The front half of a four-pole contact deck closes over moving contacts that arc at 400 V. Depths run forward from the joint with the deck's base; poles lie at ±60 and ±180 from the middle.

- Base: from -229 to 245, 140 mm high. Six M6 tie bolts at 0 and ±120, heights ±57. Its ribs, 3 x 24 x 4 mm, stand 72 mm right of the first three poles at heights ±32; a lip 3 mm thick and 6 high runs along the left end.
- Carrier towers, 78 x 33 mm, reach 21.3 mm forward and slide 24 mm right, with 2.5 mm overrun each way. The first and last are 3 mm shorter at their outer ends.
- Rubber stops, 18 x 33 x 8 mm, lie at the joint between the ribs. Each is an H astride the wall between two poles: two bars 6 mm apart, joined by a web 10 mm high.
- Terminal screws: heads 7.5 mm high at ±20 from each pole, heights ±57.
- Terminals: copper 80 mm wide, flush with the joint, runs out above and below at each pole; the base's fins part it to heights ±98. Its fingers end at heights ±27.
- Moving contacts: 12 x 70 mm, upright at ±26 from each pole when closed, slide with the towers and reach 7.9 mm forward.
- End plates: M6 bolts 15 mm forward, heights ±57.
- The front cover bears at 26 mm. Through it, a position label must show at -154.5.
- Barrier tabs, 20 x 2 mm, enter the front at heights ±32, before the stops.

Air 50 °C; 3,000 a year.

Arcs burn behind this lid and a fitter looks at its front, so it must insulate, seal and still show the contacts' position. It is compression moulded in BMC, a glass-filled polyester, with 1° of draft.

The lid is 26.03 mm deep. Chambers 22.03 mm deep leave a 4 mm front wall and 0.7 mm over the label on the carrier. Baffles 11 mm high stand in them at each break to cool the gas.

Grooves take the base's ribs and lip, 0.3 mm deeper than they are high, so the joint faces meet first. The rows over the terminal screws are cored out, which gives the heads room and avoids thick sections.

The tie bolts' heads are sunk 8.5 mm. Washer and head need 1.6 + 6 = 7.6 mm, so nothing stands proud under the cover.

The window opens 17 x 18 mm. A rebate 2 mm deep around it takes a clear pane, which keeps the gas inside.

The model, in CadQuery:

```python
"""Deck lid."""

import math
import cadquery as cq


COPPER = 7.94  # 5/16 in strip for pads of 8
DRAFT = 1
CLEAR = {3: 3.4, 4: 4.5, 5: 5.5, 6: 6.6, 8: 9, 10: 11}
SLIP = 0.3
LOOSE = 0.5
PITCH = 120
POLES = [PITCH * (k - 1.5) for k in range(4)]
BARRIERS = [x + PITCH / 2 for x in POLES[:3]]
PAD_WIDTH = 80
FINGERS = [(-PAD_WIDTH / 2, -19), (13, 33)]
FINGER_TIP = 27
CLAMP_V = 57
STROKE = 24
BRIDGE_X = 26
BRIDGE_WIDTH = 12
SPINE_V = 17
TOWER_X = 39
TOWER_END = 36
DECK_LEFT, DECK_RIGHT, DECK_V, DECK_H, DECK_WALL, DECK_CORNER = -229, 245, 70, 30, 4, 3
CHAMBER_LEFT = -42
CHAMBER_RIGHT = 66
CHAMBER_V = 44
CHAMBER_CORNER = 2
CLAMP_ROW = dict(reach=48, first=30, last=46)  # cored to each side of a pole, and less far at the deck's ends
FIN_V, FIN, END_FIN, FIN_CORNER = 98, 5, 7, 2
LIP, LIP_HEIGHT = 3, 6
RIB, RIB_HEIGHT, RIB_X, RIB_V, RIB_LENGTH = 3, 4, 72, 32, 24
END_BOLT_H, END_BOLT_DEPTH, END_NUT_WALL = 19, 15, 6
NUT_SLOTS = [(7.5, 10.5), (2.1, 12.5)]
TIE_HEAD_DEPTH = 8.5
TIE_HEAD_POCKET = 13.2
TIE_HOLE = dict(joint=7.1, outside=6.4)
PANE, PANE_CORNER, PANE_LEDGE = dict(width=25, height=26, thick=2), 2, 4
OVERRUN = 2.5
BUFFER = dict(length=PITCH - STROKE - 2 * TOWER_X, web=10, waist=6, thick=8, bulge=1.5, corner=0.5)
BUFFERS = [x + (PITCH + STROKE) / 2 for x in POLES[:-1]]
BREAKS = [((edge + s * BRIDGE_X + STROKE - BRIDGE_WIDTH / 2) / 2, side * (FINGER_TIP + CHAMBER_V) / 2) for (_, edge), s in zip(FINGERS, (-1, 1)) for side in (1, -1)]
BAFFLE = dict(count=4, pitch=7, thick=2.8, height=11)
BARRIER = dict(thick=2, tab=20, reach=4)
COVER_SEAM = 0.2
WINDOW_X = -154.5
WASHERS = {4: dict(d=9, bore=4.3, thick=0.8), 6: dict(d=12, bore=6.4, thick=1.6), 8: dict(d=16, bore=8.4, thick=1.6)}  # ISO 7089
SIDES = (1, -1)


def level(z):
    """A workplane at height z that looks down, with its y reversed."""
    return cq.Workplane(cq.Plane((0, 0, z), (1, 0, 0), (0, 0, -1)))


def rounded(places, length, width, radius):
    """Rectangles with round corners, one at each place on the stack."""
    return places.rect(length - 2 * radius, width - 2 * radius).offset2D(radius)


def patch(x0, x1, y0, y1, radius=0):
    """A rectangle between its edges."""
    middle = cq.Workplane("XY", origin=((x0 + x1) / 2, (y0 + y1) / 2, 0))
    if radius:
        return rounded(middle, abs(x1 - x0), abs(y1 - y0), radius)
    return middle.rect(abs(x1 - x0), abs(y1 - y0))


def chamber(floor, right):
    """The room of one pole, with a comb of baffles standing on its floor at each of the four breaks."""
    room = patch(CHAMBER_LEFT, right, -CHAMBER_V, CHAMBER_V, CHAMBER_CORNER).extrude(floor, taper=DRAFT)
    places = [(x + BAFFLE["pitch"] * (k - (BAFFLE["count"] - 1) / 2), y) for x, y in BREAKS for k in range(BAFFLE["count"])]
    baffles = (
        level(floor)
        .pushPoints(places)
        .rect(BAFFLE["thick"], CHAMBER_V - FINGER_TIP + 2 * LOOSE)
        .extrude(BAFFLE["height"], taper=DRAFT)
    )
    return room.cut(baffles)


def chambers(part, depth):
    """The last chamber is shorter, since it has no rubber stop; the walls between the chambers are notched from the joint face for theirs."""
    notches = (
        cq.Workplane("XY")
        .pushPoints([(x, 0) for x in BUFFERS])
        .rect(BUFFER["length"], BUFFER["web"] + 2 * BUFFER["corner"])
        .extrude(BUFFER["thick"], taper=DRAFT)
    )
    part = part.cut(notches)
    places = [(x + s * (BUFFER["length"] + BUFFER["waist"]) / 2, 0) for x in BUFFERS for s in SIDES]
    seats = rounded(cq.Workplane("XY").pushPoints(places), BUFFER["length"], 2 * SPINE_V, BUFFER["corner"])
    part = part.cut(seats.extrude(BUFFER["thick"] + BUFFER["bulge"], taper=DRAFT))
    for poles, right in ((POLES[:-1], CHAMBER_RIGHT), (POLES[-1:], TOWER_END + STROKE + OVERRUN)):
        room = chamber(depth - DECK_WALL, right)
        for x in poles:
            part = part.cut(room.translate((x, 0, 0)))
    return part


def deck_half(depth, tie_pocket, tie_depth):
    """What base and lid share, from the joint face at z = 0 outward."""
    lean = depth * math.tan(math.radians(DRAFT))
    bolt_z = depth - DECK_H + END_BOLT_H
    ends = [(end, s * CLAMP_V, way) for end, way in ((DECK_LEFT, 1), (DECK_RIGHT, -1)) for s in SIDES]
    ties = [(x, s * CLAMP_V) for x in BARRIERS for s in SIDES]
    part = (
        cq.Workplane("YZ", origin=(DECK_LEFT, 0, 0))
        .polyline([(-DECK_V, 0), (DECK_V, 0), (DECK_V - lean, depth), (lean - DECK_V, depth)])
        .close()
        .extrude(DECK_RIGHT - DECK_LEFT)
        .edges("|X and >Z")
        .fillet(DECK_CORNER)
    )
    # Barriers between the pads, and one against the left bracket
    for x in BARRIERS:
        part = part.union(patch(x - FIN / 2, x + FIN / 2, -FIN_V, FIN_V, FIN_CORNER).extrude(depth, taper=DRAFT))
    part = part.union(patch(DECK_LEFT - END_FIN, DECK_LEFT + END_FIN, -FIN_V, FIN_V, FIN_CORNER).extrude(depth, taper=DRAFT))
    part = part.cut(patch(DECK_LEFT - 2 * END_FIN, DECK_LEFT, -2 * FIN_V, 2 * FIN_V).extrude(2 * depth))
    # Slots for the captive nuts and their washers; side cores form the flat ends and their bolt holes
    for length, width in NUT_SLOTS:
        slots = (
            level(depth)
            .pushPoints([(x + way * (END_NUT_WALL + (length - SLIP) / 2), v) for x, v, way in ends])
            .rect(length, width)
            .extrude(depth - bolt_z + WASHERS[6]["d"] / 2, taper=DRAFT / 2)
        )
        part = part.cut(slots)
    for x, v, way in ends:
        part = part.cut(cq.Workplane("YZ", origin=(x, v, bolt_z)).circle(CLEAR[6] / 2).extrude(way * END_BOLT_DEPTH))
    # Tie bolts
    for x, v in ties:
        hole = cq.Solid.makeCone(TIE_HOLE["joint"] / 2, TIE_HOLE["outside"] / 2, depth, cq.Vector(x, v, 0))
        part = part.cut(cq.Workplane(obj=hole))
    part = part.cut(level(depth).pushPoints(ties).circle(tie_pocket / 2).extrude(tie_depth, taper=DRAFT))
    # Pockets for the pole barriers' tabs
    places = level(depth).pushPoints([(x, s * RIB_V) for x in BUFFERS for s in SIDES])
    tabs = rounded(places, BARRIER["thick"] + LOOSE, BARRIER["tab"] + 2 * LOOSE, LOOSE)
    part = part.cut(tabs.extrude(BARRIER["reach"] + LOOSE, taper=DRAFT))
    # Cored clamp rows
    for x in POLES:
        left = x - (CLAMP_ROW["first"] if x == POLES[0] else CLAMP_ROW["reach"])
        right = x + (CLAMP_ROW["last"] if x == POLES[-1] else CLAMP_ROW["reach"])
        for s in SIDES:
            row = patch(left, right, s * (CHAMBER_V + DECK_WALL), s * (DECK_V - DECK_WALL), DECK_CORNER)
            part = part.cut(row.extrude(depth - DECK_WALL, taper=DRAFT))
    return part


def seam_ribs(play=0):
    places = cq.Workplane("XY").pushPoints([(x + RIB_X, s * RIB_V) for x in POLES[:-1] for s in SIDES])
    return rounded(places, RIB + play, RIB_LENGTH + play, RIB / 3)


depth = DECK_H - COPPER / 2
part = deck_half(depth, TIE_HEAD_POCKET, TIE_HEAD_DEPTH)
# Grooves for the base's ribs and lip
part = part.cut(seam_ribs(LOOSE).extrude(RIB_HEIGHT + SLIP, taper=DRAFT))
lip = patch(DECK_LEFT - LIP, DECK_LEFT + LIP + LOOSE / 2, -FIN_V - LIP, FIN_V + LIP)
part = part.cut(lip.extrude(LIP_HEIGHT + SLIP, taper=DRAFT))
# Window over the position flag, with a rebate for its pane
for grow, deep in ((COVER_SEAM, PANE["thick"]), (-PANE_LEDGE, 2 * DECK_WALL)):
    place = level(depth).pushPoints([(WINDOW_X, 0)])
    window = rounded(place, PANE["width"] + 2 * grow, PANE["height"] + 2 * grow, PANE_CORNER)
    part = part.cut(window.extrude(deep, taper=DRAFT))

result = chambers(part, depth)
```
